Behind each drive wheel of an indoor robot, a sheet aluminium arch keeps thrown dirt off the electrics. This piece closes the arch's inner side.

Datum: floor level, with x = 0 at the wheel's axle.

- The arch's inner face runs through (±97, 41), (±97, 137) and (±40, 194), with 1.5 mm bend radii. The cheek is joined to it.
- The base plate's top is at z = 41.
- A round reducer flange, 112 mm across, passes through the cheek. Its centre is at z = 90 and moves 10 mm up and down, and about 1 mm along x.
- The arch and cheek are lowered over the flange as one unit, after the drive is in.
- Between the swinging arm and the tyre there are 12 mm.
- No load but dirt and vibration. 200 a year.

A flat sheet is enough, since nothing pushes on it. I use 1.5 mm 5052, which can be TIG-stitched to the aluminium arch and takes little of the 12 mm between arm and tyre. It is laser-cut and deburred, with no folds.

The outline follows the arch's inner face, with 1.5 mm radii at the four upper corners so that it seats in the bends.

The flange needs a slot, not a hole, for two reasons: it travels vertically, and the cheek comes down over it. The slot is therefore open at the bottom. It is 119 mm wide, which leaves 3.5 mm beside the 112 mm flange, or about 2.5 mm once the axle has shifted along x. Its round top is centred at z = 100, where the axle stands at the top of its travel, so the same 3.5 mm remains above the flange there.

A leg 37.5 mm wide is left on each side, and a 34.5 mm band over the top.

The model, in OpenSCAD:

```openscad
// Arch cheek. The arch's inner wall. The reducer's flange rides in its slot.
//
// y = 0 is midway between the two drive wheels; the cheek stands 5 mm outward
// of the arm's outer face, which is at y = 233.

$fn = 192;

SKIN_T = 1.5;
BASE_Z = 35;
BASE_T = 6;
BASE_TOP = BASE_Z + BASE_T;
WHEEL_D = 180;
WHEEL_W = 50;
TRACK = 540;
AXLE_Z = WHEEL_D / 2;
REDUCER_FLANGE = 12;
ARM_RING_R = 58;
ARM_Y = TRACK / 2 - WHEEL_W / 2 - REDUCER_FLANGE;
ARCH_X = 97;
ARCH_TOP = 194;
ARCH_CHAMFER = 57;
ARCH_Y = ARM_Y + 5;
eps = 1;

// An outline in x and z, from y0 to y1.
module along_y(y0, y1) {
    translate([0, y1, 0])
        rotate([90, 0, 0])
            linear_extrude(y1 - y0)
                children();
}

// Inner face of a wheel arch, which clears the tyre on a full bump.
// The corners above the base are rounded; the feet are cut square.
module arch_outline() {
    foot = BASE_TOP - 3 * SKIN_T;
    half = [
        [ARCH_X, foot],
        [ARCH_X, ARCH_TOP - ARCH_CHAMFER],
        [ARCH_X - ARCH_CHAMFER, ARCH_TOP]
    ];

    difference() {
        offset(r = SKIN_T)
            offset(delta = -SKIN_T)
                polygon(concat(
                    [for (p = half) [-p[0], p[1]]],
                    [for (i = [2:-1:0]) half[i]]
                ));
        translate([-ARCH_X - eps, foot - eps])
            square([2 * (ARCH_X + eps), BASE_TOP - foot + eps]);
    }
}

module flange_slot() {
    reach = AXLE_Z + 10 - BASE_TOP;
    hull()
        for (z = [-reach, reach])
            translate([0, BASE_TOP + z])
                circle(d = 2 * ARM_RING_R + 3);
}

module cheek() {
    along_y(ARCH_Y, ARCH_Y + SKIN_T)
        difference() {
            arch_outline();
            flange_slot();
        }
}

cheek();
```
